- Connects packed silver chloride, in a glass capillary, to the outer contact of a pH probe's connector.
- Datum: the capillary's foot, on its own axis.
- Capillary: 1 mm bore, mouth at 113 mm. The silver chloride fills it from 3 to 17 mm, over a ceramic frit.
- Contact: its axis is parallel, 3.85 mm to one side. A cone narrows from 10 mm at 113.5 mm to a 6 mm bore at 115.5 mm, which runs to 119.5 mm. The wire is soldered to this bore from above.
- On the contact's axis, from 117 mm up, stands a 2.4 mm pin of the other circuit: stay 1 mm away.
- Carries no load. Salt solution, -10 to 100 °C.
- One per probe, 6,000 probes a year.

Silver on silver chloride makes the reference electrode, so the wire is fine silver, 0.3 mm thick.

Its foot is at 5 mm, which puts 12 mm of wire in the pack and keeps it 2 mm off the frit. It runs straight up the capillary and 0.8 mm past the mouth. There it cranks over at 45°, parallel to the contact's cone, and straightens again 2.8 mm from the contact's axis. That leaves 0.05 mm for solder between wire and bore.

The upright end is 3.5 mm long, with about 3.3 mm of it inside the 6 mm bore and in sight from above. It stays 1.4 mm from the pin.

Both bends have a radius of 0.5 mm and lie in one plane, which a wire former makes in one pass.

The model, in OpenSCAD:

```openscad
// Reference wire.

$fn = 96;

SHAFT_D = 12;
TUBE_WALL = 1;
TUBE_TOP = 135;
STEM_D = 5.4;
WIRE_D = 0.3;
WIRE_BEND = 0.5;
CAPILLARY_Z = 22;
FRIT_L = 3;
PACK_L = 14;
WIRE_IN_PACK = 12;
// the reference lead steps in to the outer contact's bore
CRANK_Z = TUBE_TOP + 0.8;
CRANK_ANGLE = 45;
TAB_L = 3.5;
SOLDER_GAP = 0.05;
STEP_BORE = 6;
TUBE_BORE = SHAFT_D - 2 * TUBE_WALL;
CAPILLARY_Y = (STEM_D + TUBE_BORE) / 4;
REFERENCE_Z = FRIT_L + PACK_L - WIRE_IN_PACK;
REFERENCE_L = CRANK_Z - CAPILLARY_Z - FRIT_L - PACK_L + WIRE_IN_PACK;
TAB_Y = (STEP_BORE - WIRE_D) / 2 - SOLDER_GAP;
CRANK_L = (CAPILLARY_Y - TAB_Y - 2 * WIRE_BEND * (1 - cos(CRANK_ANGLE))) / sin(CRANK_ANGLE);

// Round wire along a path of [y, z, tilt from vertical towards -y]
module wire_along(path) {
    n = $fn;
    last = len(path) - 1;
    points = [
        for (p = path, j = [0 : n - 1])
            let (t = 360 * j / n, u = WIRE_D / 2 * sin(t))
            [WIRE_D / 2 * cos(t), p[0] + u * cos(p[2]), p[1] + u * sin(p[2])]
    ];
    sides = [
        for (i = [0 : last - 1], j = [0 : n - 1])
            let (k = (j + 1) % n)
            [i * n + j, (i + 1) * n + j, (i + 1) * n + k, i * n + k]
    ];
    bottom = [for (j = [0 : n - 1]) j];
    top = [for (j = [n - 1 : -1 : 0]) last * n + j];
    polyhedron(points, concat([bottom], sides, [top]), convexity = 4);
}

bend_steps = ceil($fn * CRANK_ANGLE / 360);
lead_top = REFERENCE_Z + REFERENCE_L;
tab_offset = TAB_Y - CAPILLARY_Y;
tab_bottom = lead_top + 2 * WIRE_BEND * sin(CRANK_ANGLE) + CRANK_L * cos(CRANK_ANGLE);

lead = [[0, REFERENCE_Z, 0]];
inward = [
    for (i = [0 : bend_steps])
        let (a = CRANK_ANGLE * i / bend_steps)
        [WIRE_BEND * (cos(a) - 1), lead_top + WIRE_BEND * sin(a), a]
];
up = [
    for (i = [bend_steps : -1 : 0])
        let (a = CRANK_ANGLE * i / bend_steps)
        [tab_offset + WIRE_BEND * (1 - cos(a)), tab_bottom - WIRE_BEND * sin(a), a]
];
tab = [[tab_offset, tab_bottom + TAB_L, 0]];

wire_along(concat(lead, inward, up, tab));
```
